The camera head of a patrol robot turns on two ball bearings, 35 x 62 x 14, set one above the other. Their outer rings need something between them.
- Both bearings slide from above into one straight 62 bore, which has a shoulder at the bottom and a circlip on top.
- A sleeve between the inner rings keeps those 6 apart; the outer rings must match.
- The outer rings' faces reach from 62 in to about 55, but their outer corners are rounded by 1 mm, so the flat starts at about 60. Seals and inner rings must not be touched.
- Load: the head, 12 kg, in a jolt of three times gravity, so 350 N along the axis.
- Greased and sealed in. 100 a year.

With a straight bore there is no ledge for the upper bearing, so a loose ring must carry it. It passes the 350 N down to the lower bearing and the shoulder.

The ring is 6 mm long, like the sleeve inside, so neither bearing is pulled sideways across its balls. It is 61.8 mm outside, which drops into the 62 bore without jamming, and 56 inside. That stays on the outer rings' faces and clear of the seals.

Less the ring's 0.3 mm chamfer inside and the bearings' rounded corners outside, the faces meet from 56.6 to 60. So 311 mm² bear, and the pressure is 1.1 MPa. Strength decides nothing, and plain S235 will do. It is turned from tube, since a solid bar would mostly become chips. The chamfers keep burrs off the bearings.

The part in build123d (millimetres):

```python
"""Base spacer."""

from build123d import *

PAN_BEARING = (35, 62, 14)
PAN_SPACER = 6


def chamfered(corners):
    """The corners of an outline; a third number breaks that corner by so much."""
    points = []
    for before, corner, after in zip(corners[-1:] + corners[:-1], corners, corners[1:] + corners[:1]):
        here = Vector(*corner[:2])
        cuts = [here + (Vector(*p[:2]) - here).normalized() * corner[2] for p in (before, after)] if len(corner) > 2 else [here]
        points += [(p.X, p.Y) for p in cuts]
    return points


def outline(corners, plane=Plane.XY):
    with BuildSketch(plane) as sketch:
        with BuildLine():
            Polyline(*chamfered(list(corners)), close=True)
        make_face()
    return sketch.sketch


def half_section(corners):
    """The sketch of a turned piece, from corners (r, z)."""
    return outline(corners, Plane.XZ)


def spacer_profile(bearing, length, outer):
    """A sleeve between the inner, or the outer, rings of two bearings."""
    small, large = (bearing[1] / 2 - 3, bearing[1] / 2 - 0.1) if outer else (bearing[0] / 2 + 0.1, bearing[0] / 2 + 3)
    return [(small, 0, 0.3), (large, 0, 0.3), (large, length, 0.3), (small, length, 0.3)]


def spacer(*size):
    with BuildPart() as sleeve:
        revolve(half_section(spacer_profile(*size)), Axis.Z)
    return sleeve.part


result = spacer(PAN_BEARING, PAN_SPACER, True)
```
